Through the upper cap of a vacuum interrupter, a stem has to bring 1600 A to the contact that stands still, hold that contact against 2400 N from below, and keep the vacuum in. Measured along its axis from the cap's outer face, a copper bracket's flat underside lies 9 mm up, and an M16 screw reaches 37 mm down from there; the cap is 1.5 mm thick with a 42 mm hole, and the contact's cup has its back 39 mm down, with a 20 mm hole through a floor of 6.5 mm. The joints to cap and cup are brazed in a vacuum furnace at 800 °C, and a short circuit of 25 kA may last 4 s; the yearly need is 6,000.

Current, heat and vacuum together call for oxygen-free copper: it conducts well and gives off little gas in the furnace. The stem is turned from bar, and its head is silvered once the interrupter is sealed.

The shank is 36 mm thick. Beside the screw's hole, 817 mm² remain, so it carries 1600/817 = 2 A/mm². In 4 s at 25 kA it warms by about (30.6 x 10⁶)² x 4 x 1.75 x 10⁻⁸ / (3.45 x 10⁶) = 19 K.

The head, 58 mm wide and 9 high, gives the bracket a broad current face and lies on the cap, where the braze seals it. A collar of 41.95 mm below it centres the cap.

The furnace leaves the copper soft, and soft copper needs a long thread, so the M16 screw engages over 37 mm, more than twice its diameter. The hole is 45 mm deep and blind, which keeps it apart from the vacuum. A spigot of 19.95 x 6.5 mm centres the cup.

The model, in CadQuery:

```python
"""Fixed stem. Its origin is on the upper cap."""

import cadquery as cq

RUN = 0.05  # off the diameters of collar and spigot, so that they slide into cap and cup for brazing
LOWER_Z, TERMINAL_PITCH = 230, 275
UPPER_Z = LOWER_Z + TERMINAL_PITCH
BRACKET_H = 40
CERAMIC_Z = 334
CERAMIC_L = 130
CAP_H = 12
CAP_HOLE = 42
BOTTLE_Z = (CERAMIC_Z - CAP_H, CERAMIC_Z + CERAMIC_L + CAP_H)
STEM_D = 36
SPIGOT_D = 20
CONTACT_T = 4
CUP_H = 20
CUP_FLOOR = 6.5
FIXED_FACE = 413
STEM_HEAD_D = 58
lead = 0.4


seat, head = FIXED_FACE + CONTACT_T + CUP_H - BOTTLE_Z[1], UPPER_Z - BRACKET_H / 2 - BOTTLE_Z[1]
stem = (
    cq.Workplane("XY", origin=(0, 0, seat - CUP_FLOOR))
    .circle((SPIGOT_D - RUN) / 2)
    .extrude(CUP_FLOOR)
    .faces(">Z")
    .workplane()
    .circle(STEM_D / 2)
    .extrude(-3 - seat)
    .faces(">Z")
    .workplane()
    .circle((CAP_HOLE - RUN) / 2)
    .extrude(3)
    .faces(">Z")
    .workplane()
    .circle(STEM_HEAD_D / 2)
    .extrude(head)
    # Both ends have a lead-in
    .faces("<Z or >Z")
    .edges()
    .chamfer(lead)
    .faces(">Z")
    .workplane()
    .hole(16, 45)
)

result = stem
```
